A worm gearbox turns a crank that lifts a tugger's drive wheels when the vehicle has to be pushed, and the crank's side load is too much for the gearbox alone. This part holds an extra 6004 bearing, 20 × 42 × 12 mm, between gearbox and crank. From the gearbox's face, its 55 mm pilot stands 2.5 mm proud, its 25 mm hollow shaft 3.5 mm, and four M6 threads lie on a 65 mm circle. The bearing sits from 31 to 43 mm, pressed on the shaft, which the gearbox locates endways. A 6 mm bracket web lies from 29 to 35 mm, with a 52.4 mm hole and the same four screw holes; the crank's rear face turns at 46.5 mm. The bearing carries 700 N at slow speed, now and then, indoors. 150 a year.

The bearing must run in line with the gearbox's own bearings, and that settles the process. The housing is turned from 6061 bar, with joint face, pilot recess and bearing seat cut in one chucking, so all three share an axis.

A 78 mm body, 29 mm long, is clamped between gearbox and web by four long M6 screws through 6.6 mm holes. A 52 mm hub passes through the web with 0.2 mm all round, so only the pilot centres the housing.

The 42 mm seat runs through to the front with no shoulder. The gearbox already locates the shaft, and a second stop would set the two against each other. Behind the seat the bore opens to 43 mm, so that only the seat has to be bored to a close fit. The hollow shaft ends in the pilot recess, well clear of the housing.

The hub's wall is 5 mm. At 700 / (42 × 12) = 1.4 MPa the seat is lightly loaded. The hub ends at 45 mm, 1.5 mm from the crank.

The model, in FreeCAD:

```python
"""Crank housing. Centres on the gearbox's pilot, so that its bearing is in line with the gearbox's own. Those locate the shaft; this one floats in a through bore."""

import math
import FreeCAD as App
import Part
from FreeCAD import Vector


def sin(degrees):
    return math.sin(math.radians(degrees))


def cos(degrees):
    return math.cos(math.radians(degrees))


def polar(radius, angle, centre=(0, 0)):
    return centre[0] + radius * cos(angle), centre[1] + radius * sin(angle)


def ring_of(count, radius, start=0):
    return [polar(radius, start + k * 360 / count) for k in range(count)]


CLEAR = {2.5: 2.9, 3: 3.4, 4: 4.5, 5: 5.5, 6: 6.6, 8: 9}  # clearance holes, ISO 273 medium
LEAD = 0.5  # lead-in chamfer of bores and shaft ends
BEARING_D = 42
BEARING_W = 12
LIFT_BEARING_Y, LIFT_WEB_Y, LIFT_WEB_T, LIFT_MOTOR_Y = 201, 209, 6, 244
HOUSING_D, HOUSING_HUB, HOUSING_MOUTH = 78, 52, 2
GEARBOX_PILOT = 55
GEARBOX_SCREWS = ring_of(4, 32.5, 45)
QUILL_OUT = 3.5


def rounds(z, spots, d, depth):
    return [Part.makeCylinder(d / 2, depth, Vector(x, y, z)) for x, y in spots]


def turned(profile):
    """Revolves (radius, z) corners about z."""
    points = [Vector(r, 0, z) for r, z in profile]
    face = Part.Face(Part.makePolygon(points + points[:1]))
    return face.revolve(Vector(0, 0, 0), Vector(0, 0, 1), 360)


HOUSING_BODY, BEARING_Z = [LIFT_MOTOR_Y - y for y in (LIFT_WEB_Y + LIFT_WEB_T, LIFT_BEARING_Y + BEARING_W)]

pilot, seat, top = GEARBOX_PILOT / 2, BEARING_D / 2, BEARING_Z + BEARING_W + HOUSING_MOUTH
part = turned([(pilot + LEAD, 0), (HOUSING_D / 2, 0), (HOUSING_D / 2, HOUSING_BODY), (HOUSING_HUB / 2, HOUSING_BODY), (HOUSING_HUB / 2, top - LEAD), (HOUSING_HUB / 2 - LEAD, top),
               (seat + LEAD, top), (seat, top - LEAD), (seat, BEARING_Z), (seat + LEAD, BEARING_Z - 1), (seat + LEAD, QUILL_OUT), (pilot, QUILL_OUT), (pilot, LEAD)])
part = part.cut(rounds(0, GEARBOX_SCREWS, CLEAR[6], HOUSING_BODY))

result = part
Part.show(result)
```
